Design the piece that joins a polishing tool's frame to a robot's tool flange. The flange follows ISO 9409-1-50-4-M6: a 63 mm pilot 4 mm high, four M6 threads on a 50 mm circle, and a 6 mm dowel 25 mm in front of the axis that stands out 5 mm. The frame hangs from an upright plate, 124 mm wide and 12 mm thick, whose rear face is 127 mm in front of the axis and whose top is level with this piece's upper face. A 12 mm thick gusset on the centre line, from 36 to 127 mm in front of the axis, braces it from below. The disc pushes up with 60 N, 119 mm in front of the axis. The tool is part of a 10 kg payload, so weight counts.

Stiffness and low weight matter more than strength here. At the pilot's edge the bending stress is 60 × 87 / 2,520 = 2 MPa, so 12 mm of 6061 is ample, and the same thickness gives the front edge room for threads. The plate is milled from sheet stock.

A 63 mm recess, 3 mm deep, fits the flange's pilot and seats on its end. Four M6 screws come from below, with their heads sunk 5 mm, and a reamed 6 mm hole sets the tool's direction. The front edge is the full 124 mm wide and has three M5 threads, 51 mm apart, for the upright. One sunk M5 hole, 84 mm in front of the axis, holds the gusset. Behind that the outline narrows to 84 mm with 40 mm corners, since only the flange and the gusset meet the plate there, both well inside its sides, and wider metal would only add payload.

The part in build123d (millimetres):

```python
"""Adapter plate."""

import math
from collections import namedtuple
from build123d import *

PITCH = {3: 0.5, 4: 0.7, 5: 0.8, 6: 1, 8: 1.25, 10: 1.5, 12: 1.75, 14: 2, 16: 2}
CLEAR = {3: 3.4, 4: 4.5, 5: 5.5, 6: 6.6, 8: 9, 10: 11, 12: 13.5, 16: 18}
COUNTERBORE = {4: 8, 5: 9.5, 6: 11, 8: 15, 10: 18, 16: 34}
LEAD_IN = 0.8  # chamfer at the mouth of every seat
Holes = namedtuple("Holes", "places d depth kind through sunk pitch point", defaults=("plain", True, None, None, 140))
Seat = namedtuple("Seat", "plane steps")


def up(z, x=0, y=0):
    return Plane((x, y, z), (1, 0, 0), (0, 0, 1))


def down(z, x=0, y=0):
    return Plane((x, y, z), (1, 0, 0), (0, 0, -1))


def front(y, x=0, z=0):
    return Plane((x, y, z), (1, 0, 0), (0, -1, 0))


def polar(r, angle):
    return r * math.cos(math.radians(angle)), r * math.sin(math.radians(angle))


def spots(plane, *points):
    return [Plane(plane.from_local_coords(p), plane.x_dir, plane.z_dir) for p in points]


def bolt_circle(plane, d, count, start=None):
    start = 180 / count if start is None else start
    return spots(plane, *(polar(d / 2, start + 360 * k / count) for k in range(count)))


def tapped(places, d, depth, through=False, pitch=None):
    return Holes(places, d, depth, "tap", through, None, pitch or PITCH[d])


def clearance(places, d, depth, sunk=0):
    return Holes(places, CLEAR[d], depth, sunk=(COUNTERBORE[d], sunk) if sunk else None)


def reamed(places, d, depth, through=False):
    return Holes(places, d, depth, "ream", through)


def drill_depth(holes):
    """How deep the full diameter of the drill goes under a blind thread or dowel seat."""
    return holes.depth + (3 * holes.pitch if holes.kind == "tap" else 1.5)


def core_size(holes):
    return {"tap": round((holes.d - (holes.pitch or 0)) * 10 + 0.01) / 10, "ream": holes.d - 0.2, "plain": holes.d}[holes.kind]


def outline(points):
    """A flat face through (x, y, corner radius) points."""
    with BuildSketch() as sketch:
        Polygon(*(p[:2] for p in points), align=None)
        for x, y, *radius in points:
            if radius and radius[0]:
                fillet(sketch.vertices().sort_by_distance((x, y, 0))[0], radius[0])
    face = sketch.face()
    return face if face.normal_at().Z > 0 else -face


def spun(points, plane=Plane.XY):
    """A body of revolution about the plane's z, through (radius, height, corner radius) points."""
    with BuildPart() as part:
        revolve(Plane(plane.origin, plane.x_dir, -plane.y_dir) * outline(points), Axis(plane.origin, plane.z_dir))
    return part.part


def cut(*solids):
    add(list(solids), mode=Mode.SUBTRACT)


def drill(*patterns):
    """Sinks patterns of holes into the part that is being built."""
    for holes in patterns:
        r, core = holes.d / 2, core_size(holes) / 2
        mouth = [(0, 0), (holes.sunk[0] / 2, 0), (holes.sunk[0] / 2, -holes.sunk[1]), (r, -holes.sunk[1])] if holes.sunk else [(0, 0), (r, 0)]
        deep = drill_depth(holes)
        end = [(0, -holes.depth)] if holes.through else [(core, -holes.depth), (core, -deep), (0, -deep - core / math.tan(math.radians(holes.point / 2)))]
        tool = spun([*mouth, (r, -holes.depth), *end])
        cut(*(place * tool for place in holes.places))


def bore(*seats):
    """Sinks stepped bores, each step with its lead-in."""
    for plane, steps in seats:
        points, top = [(0, 0)], 0
        for d, depth in steps:
            points += [(d / 2 + LEAD_IN, -top), (d / 2, -top - LEAD_IN), (d / 2, -depth)]
            top = depth
        cut(spun([*points, (0, -top)], plane))


FLANGE_PILOT = 63
FLANGE_CIRCLE = 50
TOOL_T, TOOL_W, TOOL_RECESS = 12, 124, 3
FRONT_Y = -139
INNER_Y = FRONT_Y + TOOL_T
TOP_SCREWS = (-51, 0, 51)
GUSSET_TOP_Y = -84
ADAPTER = outline([(-TOOL_W / 2, INNER_Y), (TOOL_W / 2, INNER_Y), (TOOL_W / 2, -100, 40), (42, 44, 40), (-42, 44, 40), (-TOOL_W / 2, -100, 40)])
ADAPTER_SEAT = Seat(up(0), [(FLANGE_PILOT, TOOL_RECESS)])
ADAPTER_HOLES = clearance(bolt_circle(down(-TOOL_T), FLANGE_CIRCLE, 4), 6, TOOL_T - TOOL_RECESS, sunk=5)
ADAPTER_DOWEL = reamed([up(-TOOL_RECESS, 0, -FLANGE_CIRCLE / 2)], 6, 5.3)
ADAPTER_GUSSET_HOLE = clearance([up(0, 0, GUSSET_TOP_Y)], 5, TOOL_T, sunk=5.5)
ADAPTER_TAPS = tapped([front(INNER_Y, x, -TOOL_T / 2) for x in TOP_SCREWS], 5, 12)

with BuildPart() as part:
    extrude(ADAPTER, -TOOL_T)
    bore(ADAPTER_SEAT)
    drill(ADAPTER_HOLES, ADAPTER_DOWEL, ADAPTER_GUSSET_HOLE, ADAPTER_TAPS)

result = part.part
```
